A servo motor stands upright in a robot arm, and its top sticks out through the plastic hood. This part covers what sticks out. Heights are from 1 mm above the motor's body.
- Brake: Ø57, its top at 21, with four M3 threads, 8 deep, on Ø50 at 45° to the arm's length.
- Encoder on the brake: Ø38, 18 high. Its service port must be reachable from the side that faces the tool, without taking the cover off.
- Hood: a Ø66 hole whose upper face is at 5. The cover must not touch the hood, and comes off before it. The hole is centred on the motor's drawn place; from there the motor, and the cover with it, can slide up to 2 mm away from the tool to tighten its belt.
- The robot's height limit lies at 88.
- It is the arm's highest point and gets knocked in transport and hire use; dust and oil mist.
- 100 a year.

Knocks decide against a thin plastic cap: the encoder sits right under this cover. It is milled from solid 6061 and rests on the brake's top, so a blow goes into the motor's housing and not into the encoder or the hood.

A round neck of Ø61 passes the hood with 2.5 mm all round while the motor is at its drawn place. A neck of Ø64, with 1 mm all round, would be too thick: at the end of the belt's 2 mm slide it would overlap the hood by 1 mm. Ø61 leaves 0.5 mm there and a wall of 1.5 round the brake; a blow on the head goes into the seat above that wall. Above the neck the head is 66 mm square and 25 high, and the whole is 44 mm. Inside, a 58 mm bore goes over the brake to its seat at 21. A 40 mm room above clears the encoder by 1 mm at the side and 1.5 on top, under a 3.5 mm roof.

Four M3 screws go down through the solid metal beside the encoder, with heads sunk 3.5 mm, and use the brake's own threads. A 15 mm hole in the tool side opens onto the encoder's service port. Left open, it would let dust and oil mist in to the port, so it is closed by a soft plug for a 15 mm hole, of NBR, which stands oil. The plug is at most 10 mm long, so that it stays clear of the encoder, 14 mm in. For service only the plug is pulled out. The metal stays bare, as dust and oil mist don't harm it.

The model, in FreeCAD:

```python
"""Motor cap. Covers the motor's brake and encoder; the side hole leads to the encoder's service port."""

import math
import FreeCAD as App
import Part
from FreeCAD import Vector

LEAD = 0.5  # lead-in chamfer
CLEAR = {3: 3.4, 4: 4.5, 5: 5.5, 6: 6.6, 8: 9}
COUNTERBORE = {3: 6, 4: 8, 5: 10, 6: 11}
CAP_W, CAP_H, CAP_R, CAP_NECK_D, CAP_NECK_H, CAP_HOLE_D = 66, 25, 6, 61, 19, 15  # the neck clears the hood by 0.5 at the end of the belt's slide
CAP_BORE, CAP_SEAT, CAP_ROOM_D, CAP_ROOF = 58, 21, 40, 3.5
CAP_BOLTS = (50, [45, 135, 225, 315])


def sin(a):
    return math.sin(math.radians(a))


def cos(a):
    return math.cos(math.radians(a))


def spots(pattern, x=0):
    """The places of a bolt circle (diameter, angles) whose centre lies at x."""
    return [(x + pattern[0] / 2 * cos(a), pattern[0] / 2 * sin(a)) for a in pattern[1]]


def counterbored_hole(m, head_depth, depth):
    """The cutter of a counterbored hole that goes down from the origin."""
    head = Part.makeCylinder(COUNTERBORE[m] / 2, head_depth, Vector(0, 0, -head_depth))
    shank = Part.makeCylinder(CLEAR[m] / 2, depth, Vector(0, 0, -depth))
    return head.fuse(shank)


CAP_TOP = CAP_NECK_H + CAP_H
CAP_HEAD_DEPTH = 3.5

cap = Part.makeBox(CAP_W, CAP_W, CAP_H, Vector(-CAP_W / 2, -CAP_W / 2, CAP_NECK_H))
cap = cap.makeFillet(CAP_R, [e for e in cap.Edges if e.BoundBox.ZLength > CAP_H / 2])
cap = cap.fuse(Part.makeCylinder(CAP_NECK_D / 2, CAP_NECK_H)).removeSplitter()

cap = cap.cut(Part.makeCylinder(CAP_BORE / 2, CAP_SEAT))
cap = cap.cut(Part.makeCone(CAP_BORE / 2 + LEAD, CAP_BORE / 2, LEAD))
cap = cap.cut(Part.makeCylinder(CAP_ROOM_D / 2, CAP_TOP - CAP_ROOF))

for x, y in spots(CAP_BOLTS):
    cap = cap.cut(counterbored_hole(3, CAP_HEAD_DEPTH, CAP_TOP - CAP_SEAT).translated(Vector(x, y, CAP_TOP)))

side_hole = Part.makeCylinder(
    CAP_HOLE_D / 2, CAP_W / 2 - 10, Vector(CAP_W / 2, 0, CAP_NECK_H + CAP_H / 2), Vector(-1, 0, 0)
)  # closed by an NBR plug, at most 10 long
cap = cap.cut(side_hole).removeSplitter()

result = cap
Part.show(result)
```
